Village spraying teams open and close a multicopter's 10 litre tank with gloved, wet hands at every refill, and need a closure that does not leak when the craft tilts. From the top of the tank's neck, the neck has an M80 x 3 outside thread down to 15.5 mm and a 90 mm flange at 20 mm; a flat gasket of 66 x 80 mm, 2 mm thick, lies on it and seals when squeezed to 1.7 mm. A breather with an M8 stem 10 mm long and its nut must be fitted in the middle, the liquid's push on the closure is only about 13 N, and 200 are needed a year.

Two hundred a year do not pay for a threaded mould, so the cap is turned from polypropylene bar, which stands water-based sprays, and its grips are milled.

With 13 N of push, strength decides little and grip decides the size. The cap is 112 mm across, with sixteen flutes cut 2 mm deep, which gives wet gloves a long lever.

The skirt is 16 mm deep and engages about 12 mm of the M80 x 3 thread, four full turns. It ends 5.7 mm above the neck's flange, so the gasket always seats first. The thread runs out into a relief near the roof, which keeps the neck's end clear of a half-cut turn.

The roof is 5 mm thick, enough for four turns of M8 in the breather's port, and its flat inner face presses on the gasket. The outer edge has a 2 mm chamfer.

The part in build123d (millimetres):

```python
"""Filler cap.

z = 0 is the roof's inner face, which lies 1.7 mm above the neck's top when the cap is shut; the skirt points down.
Both threads are drawn as plain bores at their major diameters. The M80 x 3 thread ends 4 mm below the roof, and the rest of that bore is its relief.
"""

from collections import namedtuple
from build123d import *

Neck = namedtuple("Neck", "flange_d flange_h thread_d pitch height bore")
FILLER = Neck(90, 3, 80, 3, 23, 66)  # M80 x 3
Cap = namedtuple("Cap", "d skirt roof flutes port port_pitch")
FILLER_CAP = Cap(112, 16, 5, 16, 8, 1.25)  # M8 port for the vent
CAP_FLUTE_D, CAP_FLUTE_DEPTH, CAP_EDGE = 10, 2, 2


def outline(*points, plane=Plane.XY):
    with BuildSketch(plane) as shape:
        with BuildLine():
            Polyline(*points, close=True)
        make_face()
    return shape.sketch


def spin(*points, mode=Mode.ADD):
    """Revolves (radius, z) points about z."""
    revolve(outline(*points, plane=Plane.XZ), axis=Axis.Z, mode=mode)


def flute_circle(cap):
    return cap.d / 2 - CAP_FLUTE_DEPTH + CAP_FLUTE_D / 2


cap = FILLER_CAP
neck = FILLER

r = cap.d / 2
with BuildPart() as part:
    spin((cap.port / 2, 0), (neck.thread_d / 2, 0), (neck.thread_d / 2, -cap.skirt), (r, -cap.skirt), (r, cap.roof - CAP_EDGE), (r - CAP_EDGE, cap.roof), (cap.port / 2, cap.roof))
    with BuildSketch(Plane.XY.offset(cap.roof)):
        with PolarLocations(flute_circle(cap), cap.flutes):
            Circle(CAP_FLUTE_D / 2)
    extrude(amount=-cap.roof - cap.skirt, mode=Mode.SUBTRACT)

result = part.part
```
